At the back of an indoor robot, two copper strips meet the charging dock and two ultrasonic sensors look out; one insulating part holds all four in a skirt window of 82 x 70 mm with 6 mm corners. From the window's centre, the strips (66 x 12 x 3, round ends) lie 8 and 25 below, with M3 screws at x ±22 and outer faces 26.5 in front of the steel bracket behind. On each strip one screw, diagonally opposite the other's, clamps a 10 A ring terminal through a brass sleeve 5 across and 4 long, so that the joint is metal throughout. The sensors, in rubber sleeves 16.6 across, sit 20 above at x ±16. Two tapping screws of 2.9 come through the bracket at x ±32, 5 above. A knock of 100 N may land on a strip; 150 parts a year.

The part must insulate, and it combines pockets, bores and screw blocks in a small box. At 150 a year I print it in PA12 powder, which needs no mould, and paint it black with the seats masked.

It is a box of 80.5 x 68.5, leaving 0.75 round the window, and 25 deep from the bracket. The walls are 2.5 and the front is 5 thick. Pockets 1.5 deep locate the strips and leave them 1.5 proud for the dock. Under the pockets 3.5 remains, so the 4 mm sleeve stands 0.5 out at the back and the terminal clamps on metal alone; its two holes are 5.5, the other two 3.4. As a beam across the box, 57 wide after the holes, that floor sees about 14 MPa at 100 N.

The sensors press into plain 16 mm bores, where their rubber grips. Two solid blocks beside the walls take the tapping screws in 2.3 pilot holes.

The part in OpenSCAD (millimetres):

```openscad
// Dock block. Drawn at the robot's front, facing -y; turned half round, it goes in at the back.
// The window's centre lies at x = 0, z = 179, and the bracket's face at y = -224.

$fn = 96;
eps = 0.01;

CLEARANCE = [[2.5, 2.9], [3, 3.4], [4, 4.5], [5, 5.5], [6, 6.6], [8, 9], [10, 11]];  // ISO 273, medium
PILOT = 2.3;  // for tapping screws of 2.9
SKIRT_Y = 250;
HATCH_W = 90;
HATCH_H = 78;
HATCH_Z = 179;
WINDOW_W = HATCH_W - 8;
WINDOW_H = HATCH_H - 8;
END_Y = -224;
DOCK_SCREW_AT = [32, 184];
CONTACT_L = 66;
CONTACT_W = 12;
CONTACT_ZS = [154, 171];
CONTACT_SCREW_X = 22;
CONTACT_SLEEVE = [5, 3.2, 4];
SONAR_D = 16;
SONAR_X = 16;
SONAR_Z = 199;

DOCK_FACE = -SKIRT_Y + 1;
CONTACT_POCKET = 1.5;

contact_screws = [for (z = CONTACT_ZS, side = [1, -1]) [side * CONTACT_SCREW_X, z]];
// One screw of each contact takes its lead; the other holds the contact down.
terminal_screws = [contact_screws[1], contact_screws[2]];
dock_screws = [for (side = [1, -1]) [side * DOCK_SCREW_AT[0], DOCK_SCREW_AT[1]]];
sonar_places = [for (side = [1, -1]) [side * SONAR_X, SONAR_Z]];

function clearance(d) = lookup(d, CLEARANCE);

// Extrudes an x-z profile from y towards the front.
module forward(y, depth) {
    translate([0, y, 0])
        rotate([90, 0, 0])
            linear_extrude(height = depth)
                children();
}

module rounded_rectangle(w, h, r) {
    offset(r = r)
        square([w - 2 * r, h - 2 * r], center = true);
}

module slot(l, w) {
    hull()
        for (side = [1, -1])
            translate([side * (l - w) / 2, 0])
                circle(d = w);
}

module drill(places, d, y, depth) {
    forward(y, depth)
        for (place = places)
            translate(place)
                circle(d = d);
}

module through(places, d, reach = 8) {
    drill(places, d, DOCK_FACE + reach, 2 * reach);
}

module block() {
    difference() {
        forward(END_Y, END_Y - DOCK_FACE)
            translate([0, HATCH_Z])
                rounded_rectangle(WINDOW_W - 1.5, WINDOW_H - 1.5, 5.5);

        forward(END_Y + eps, END_Y - DOCK_FACE - 5 + eps)
            difference() {
                translate([0, HATCH_Z])
                    rounded_rectangle(WINDOW_W - 6.5, WINDOW_H - 6.5, 3);
                for (side = [1, -1])
                    translate([side * (DOCK_SCREW_AT[0] + 2), DOCK_SCREW_AT[1]])
                        rounded_rectangle(12, 8, 3);
            }

        forward(DOCK_FACE + CONTACT_POCKET, CONTACT_POCKET + eps)
            for (z = CONTACT_ZS)
                translate([0, z])
                    slot(CONTACT_L + 0.6, CONTACT_W + 0.6);

        through(contact_screws, clearance(3));
        through(terminal_screws, clearance(CONTACT_SLEEVE[0]));
        through(sonar_places, SONAR_D);
        drill(dock_screws, PILOT, END_Y + eps, 10 + eps);
    }
}

block();
```
